Crews lift and steady a 29 kg underwater vehicle by hand, with wet gloves, from a quay or a boat. Design the grip on top of its hull.

- The hull is a horizontal cylinder of 250 mm diameter with a 2 mm shell of stainless steel 316. Datum: the crown line, at the hull's mid-length. The cylinder ends 180 mm forward, in a hemisphere.
- Centre the grip 123 mm forward of the datum, in line with the hull. Its ends may lie between 50 and 200 mm forward.
- Nothing may stand more than 60 mm above the crown.
- Load: 580 N upward, about twice the vehicle's weight, spread over the hand.
- It must not hold water, or catch lines with sharp ends.
- Fresh and sea water; the hull is painted after all welding.
- One to a vehicle, 120 a year.

A bent rod welded to the crown has no crevice, no screw and no inside to rust. I use 10 mm rod of stainless steel 316, the hull's own metal.

The feet stand 126 mm apart and the legs rise at 90°. Two bends of 25 mm radius leave 76 mm of straight grip, with 49 mm of room under it. The top is 59 mm above the crown.

The glove sets the height: a hand in a thick wet glove wants close to 50 mm under the rod. A lower grip, with its top 42 mm above the crown, has only 32 and falls some 17 short. The legs are upright because at this height a slope of 70° would leave only 52 mm of straight grip.

For strength I treat the top as hung between its corners, 126 mm apart, with 580 N spread over the straight part. The moment is 290 × (63 − 19) = 12.8 N m, which gives 130 MPa; 316 yields at 205. An 8 mm rod would reach 254 MPa and stay bent.

The feet are milled flat. Across 10 mm the round hull falls away by only 0.1 mm, and by 0.5 mm where the forward foot reaches over the hemisphere. The weld fills both, so the feet need no coping.

The part in FreeCAD (millimetres):

```python
"""Handle. x points forward and z up; the origin lies on the crown line, 123 mm forward of the hull's mid-length."""

import math
import FreeCAD as App
import Part
from FreeCAD import Vector

HANDLE_D = 10
HANDLE_SPAN = 126
HANDLE_HEIGHT = 54
HANDLE_ANGLE = 90
HANDLE_BEND = 25


def sin(degrees):
    return math.sin(math.radians(degrees))


def cos(degrees):
    return math.cos(math.radians(degrees))


def bent(points, radius, outside):
    """Rod along straight lines through the points, bent to one radius at each corner."""
    edges = []
    start = points[0]
    for before, corner, after in zip(points, points[1:], points[2:]):
        back = (before - corner).normalize()
        ahead = (after - corner).normalize()
        half = back.getAngle(ahead) / 2
        setback = radius / math.tan(half)
        arc_start = corner + back * setback
        arc_middle = corner + (back + ahead).normalize() * (radius / math.sin(half) - radius)
        arc_end = corner + ahead * setback
        edges.append(Part.LineSegment(start, arc_start).toShape())
        edges.append(Part.Arc(arc_start, arc_middle, arc_end).toShape())
        start = arc_end
    edges.append(Part.LineSegment(start, points[-1]).toShape())
    path = Part.Wire(edges)
    profile = Part.Wire([Part.Circle(points[0], points[1] - points[0], outside / 2).toShape()])
    return path.makePipeShell([profile], True, False)


def handle_corners():
    run = HANDLE_HEIGHT / math.tan(math.radians(HANDLE_ANGLE))
    foot = Vector(HANDLE_SPAN / 2, 0, 0) + Vector(cos(HANDLE_ANGLE), 0, -sin(HANDLE_ANGLE)) * (HANDLE_D / 4)
    return [Vector(-foot.x, 0, foot.z), Vector(run - HANDLE_SPAN / 2, 0, HANDLE_HEIGHT), Vector(HANDLE_SPAN / 2 - run, 0, HANDLE_HEIGHT), foot]


handle = bent(handle_corners(), HANDLE_BEND, HANDLE_D)
below = Part.makeBox(2 * HANDLE_SPAN, 2 * HANDLE_D, HANDLE_D, Vector(-HANDLE_SPAN, -HANDLE_D, -HANDLE_D))

result = handle.cut(below)
Part.show(result)
```
